Two of these carry a 66 g toy quadcopter on the floor, one near the nose and one near the tail; that makes 200,000 a year. Each plugs upward into two tapered through holes in the body, 39.2 mm apart, about 3.6 x 2.8 mm at the mouth and 3.5 x 2.7 mm at the top, with the longer side across the aircraft. The holes' lower faces are 22.5 mm above the floor and they are 5.7 mm deep. Between the holes hangs a battery bay 29 mm wide, down to 14 mm above the floor. A bad landing pushes the foot with 10 N along the floor, square to the line between the holes. A broken one should pull out by hand and be replaced.

A snap fit that also lets go suits PA6, which is tough and flexes well. The part is a flat frame 3 mm thick, so the mould parts in its middle plane and needs no slides.

Two legs spread from 44 mm at the top to 50.5 mm at the knee and pass the bay with room to spare. A bar 2 mm high joins them along the floor. Each leg takes 5 N at 21.5 mm, or 108 N mm, which gives about 16 MPa in its 4.8 x 3 mm top.

The tenons are split by a 1.3 mm slot, so their prongs can close as the 0.45 mm barbs pass the hole. The barbs slope on both sides, and a firm pull releases them. The split tenon is the weak place: about 49 MPa if the leg's shoulder gave no help. That has to be tested with moist parts.

The model, in CadQuery:

```python
"""Skid. A frame whose forked tenons snap through the lower shell; their barbs slope, so that it can be pulled out and replaced."""

import cadquery as cq

SKID_T = 3
SKID_TOP_Z = 22.5
SKID_KNEE_Z = 4.5
SKID_BAR = 2
SKID_OUTER, SKID_INNER = (22, 25.4, 22), (17.2, 19.6, 17.5)  # half widths at top, knee and foot
TENON_X, TENON_W, TENON_T, TENON_L, TENON_SLOT, TENON_BARB, TENON_PLAY = 19.6, 3.4, 2.6, 5.7, 1.3, 0.45, 0.06

side, seat = TENON_W / 2, SKID_TOP_Z + TENON_L
prong = [(side, SKID_TOP_Z), (side, seat - TENON_PLAY / 2), (side + TENON_BARB, seat + (TENON_BARB - TENON_PLAY) / 2), (side + TENON_BARB, seat + 0.6), (side - 0.2, seat + 1.8)]
heights = (SKID_TOP_Z, SKID_KNEE_Z)
half = [*zip(SKID_OUTER, (*heights, 0))][::-1] + [*zip(SKID_INNER, (*heights, SKID_BAR))]

skid = (
    cq.Workplane("XZ", origin=(0, SKID_T / 2, 0))
    .polyline(half + [(-x, z) for x, z in reversed(half)])
    .close()
    .extrude(SKID_T)
    .edges("|Y and (not >Z)")
    .fillet(2)
)
skid = skid.faces("|Y").edges("not >Z").fillet(0.6)

tenon_plane = cq.Workplane("XZ", origin=(0, TENON_T / 2, 0))
slot = tenon_plane.center(0, seat + 1).slot2D(2 * TENON_L, TENON_SLOT, 90).extrude(TENON_T)
tenon = (
    tenon_plane.polyline(prong + [(-x, z) for x, z in reversed(prong)])
    .close()
    .extrude(TENON_T)
    .cut(slot)
)
for x in (-TENON_X, TENON_X):
    skid = skid.union(tenon.translate((x, 0, 0)))

result = skid
```
